An upright ball-screw unit needs a foot that ties it to the carriage behind and ends its downward travel. Take y back from the machine's front and heights from the bench.

The unit's back plate is 100 wide, y 432 to 442, and the carriage is at y 458 to 474. Both end at height 323, with M4 threads upward: x ±22, y 437 in the plate; x −35, 0 and 35, y 466 in the carriage. The 12 mm screw hangs from above at y 403 and turns freely; its end is at 316. At the lowest point the nut's flange is at 327, and its four screw heads, within a 39 mm circle, reach 323. A rubber washer, 24 × 14 × 9 mm, stops the flange.

A sheet cover closes the front at y 372 and both sides, with M3 screws at y 382 and 398, height 317.

Worst push on the washer: 330 N. 100 a year.

The plate is a bracket, a stop and the cover's lower frame. I mill it from 6061-T6, 100 × 102 × 12 mm.

At 12 mm it is thick enough for a well and for M3 threads in its sides. The well is 42 mm across and 5 deep. It seats the rubber washer, and gives the nut's screw heads room to sink when the rubber gives.

A 14 mm hole lets the screw's end turn with 1 mm all round. The end needs no bearing here, because the screw hangs from above.

330 N acts 34 mm ahead of the front row of screws. Over the 91 mm left beside their holes, that bends the plate with 330 × 34 × 6/(91 × 12²) = 5 MPa.

Five clearance holes take M4 screws from below. The edge holes are drilled in a jig; the plate is tumbled and anodised.

The model, in OpenSCAD:

```openscad
// Z bottom plate.

$fn = 96;

CARRIAGE_T = 16;
CARRIAGE_Z = 16;
BEAM_Y = 490;
Z_W = 100;
Z_FRONT = 372;
Z_SEAT = 432;
Z_PLATE_T = 10;
Z_BOTTOM = 311;
Z_SILL = Z_BOTTOM + 12;
SCREW_Y = 403;
SCREW_D = 12;
WELL_D = 42;
WELL_Z = 318;
SILL_XS = [-35, 0, 35];
BACK_SILL_X = 22;
Z_COVER_SCREWS = [[382, Z_BOTTOM + 6], [398, Z_BOTTOM + 6]];  // as y and z
THREAD = 0.5;  // M3 pitch
CLEAR = 4.5;  // M4 clearance
SILL_YS = [Z_SEAT + Z_PLATE_T / 2, BEAM_Y - CARRIAGE_Z - CARRIAGE_T / 2];
eps = 0.01;

// Hole down from the top face to the height z.
module hole(d, x, y, z) {
    translate([x, y, z])
        cylinder(d = d, h = Z_SILL - z + eps);
}

// Blind thread along +z, with the tap drill's extra depth.
module tapped(size, pitch, depth) {
    translate([0, 0, -eps]) {
        cylinder(d = size, h = depth + eps);
        cylinder(d = size - pitch, h = depth + 3 * pitch + eps);
    }
}

difference() {
    translate([-Z_W / 2, Z_FRONT, Z_BOTTOM])
        cube([Z_W, BEAM_Y - CARRIAGE_Z - Z_FRONT, Z_SILL - Z_BOTTOM]);

    hole(SCREW_D + 2, 0, SCREW_Y, Z_BOTTOM - eps);
    hole(WELL_D, 0, SCREW_Y, WELL_Z);  // for the cushion and the heads of the nut's screws

    for (x = [-BACK_SILL_X, BACK_SILL_X])
        hole(CLEAR, x, SILL_YS[0], Z_BOTTOM - eps);
    for (x = SILL_XS)
        hole(CLEAR, x, SILL_YS[1], Z_BOTTOM - eps);

    for (side = [-1, 1], p = Z_COVER_SCREWS)
        translate([side * Z_W / 2, p[0], p[1]])
            rotate([0, -side * 90, 0])
                tapped(3, THREAD, 6);
}
```
